Under a carton former, a guided air cylinder lifts the flap folders. It stands between the frame's two side beams and needs something to stand on.
- Side beams: 50 mm wide, outer faces 865 mm apart, undersides 110 mm above the floor.
- The cylinder's base sits level with those undersides, centred 380 mm from one outer face. Two M6 threads in it, 40 mm apart along the beams, are reached from below.
- The cylinder pushes down with up to 400 N as it starts and stops.
- The folders should not sink by more than 2 mm.
- The machine rolls on castors, so keep well clear of the floor.
- 30 a year.

A flat bar welded up against both beams puts its top face exactly at the level asked for. It is S235 flat, 100 x 12, sawn to 865 so that it ends flush with the beams' outer faces.

The clear span is 765, with the cylinder 330 from one beam. Under 400 N the bar sinks 1.2 mm; at 8 mm thick it would be about 4, twice what is allowed. Stress is no issue: 75 N m on the 2,083 mm³ that the screw holes leave is 36 MPa. A tube would be stiffer, but it would hang lower and hide the screws, while this bar leaves 98 mm to the floor.

Two plain 6.6 holes, 20 on each side of the centre line, let M6 screws up into the cylinder. The sawn ends are broken by 0.3.

The model, in CadQuery:

```python
"""Lift bearer. x runs from beam to beam and counts from the cylinder's middle, 380 from one outer face; z counts from the bar's top face."""

import cadquery as cq

LANE_X = 2420
CLEAR = {4: 4.5, 5: 5.5, 6: 6.6, 8: 9, 10: 11}  # clearance hole for each screw; all are set with medium thread lock
EDGE_BREAK = 0.3  # brushed off the cut edges of metal pieces that are too long for the tumbler, before welding and coating
PLATE_T = 12
ERECTOR_XS = (2040, 2905)

bearer = (
    cq.Workplane("XY", origin=(ERECTOR_XS[0] - LANE_X, 0, -PLATE_T))
    .box(ERECTOR_XS[1] - ERECTOR_XS[0], 100, PLATE_T, centered=(False, True, False))
    .faces(">Z")
    .workplane(origin=(0, 0, 0))
    .pushPoints([(0, -20), (0, 20)])
    .hole(CLEAR[6])
    .faces("<X or >X")
    .edges()
    .chamfer(EDGE_BREAK)
)

result = bearer
```
